Please design the reinforcement for the throat of a press brake's side frame. The frame is a 50 mm steel plate. Measured back from the bend line and up from the floor, its throat edge stands at 420 mm, from 660 to 1,300 high, with R120 corners, and the frame's back edge is at 1,500. A cylinder pushes the frame open with 650 kN on the bend line, many times an hour.

Your part is welded to the frame's inner face. On that face a pad ends 170 mm behind the bend line and a crossmember begins at 1,670 high. A gauge beam ends at 300 high. A moving gauge tower passes 70 mm from the face. We need 120 a year.

The frame alone sees 76 MPa at the throat's edge: 12 from the pull and 64 from bending over its 1,080 mm depth. The extra metal does most good close to that edge, so I wrap a C-shaped plate round the throat and leave the rest of the frame bare.

It is 25 mm S355, which welds well to the frame once both are preheated, and it is flame-cut because the outline is all that needs shaping. Beside the throat it is 225 mm wide, from 435 to 660. Counted with the frame, that brings the edge down to about 60 MPa.

The inner edge stays 15 mm back from the throat all round, with R135 corners, which leaves a ledge for the weld. The two arms run forward to 230, past the frame's rounded corners and 60 mm short of the pad. The outer corners are cut off at a slant. At 25 mm thick it stays 45 mm clear of the tower.

The model, in CadQuery:

```python
"""Throat plate."""

import cadquery as cq

THROAT = 420
THROAT_Z = (660, 1300)
THROAT_R = 120
THROAT_PLATE_T = 25
THROAT_PLATE = [(230, 470), (520, 470), (660, 620), (660, 1360), (520, 1530), (230, 1530), (230, THROAT_Z[1] + 15), (THROAT + 15, THROAT_Z[1] + 15),
                (THROAT + 15, THROAT_Z[0] - 15), (230, THROAT_Z[0] - 15)]

plate = cq.Workplane("YZ").polyline(THROAT_PLATE).close().extrude(THROAT_PLATE_T / 2, both=True)

# the two inner corners of the throat
throat_corners = cq.selectors.BoxSelector(
    (-1, THROAT + 14, THROAT_Z[0] - 16),
    (1, THROAT + 16, THROAT_Z[1] + 16),
)
plate = plate.edges("|X").edges(throat_corners).fillet(THROAT_R + 15)

result = plate
```
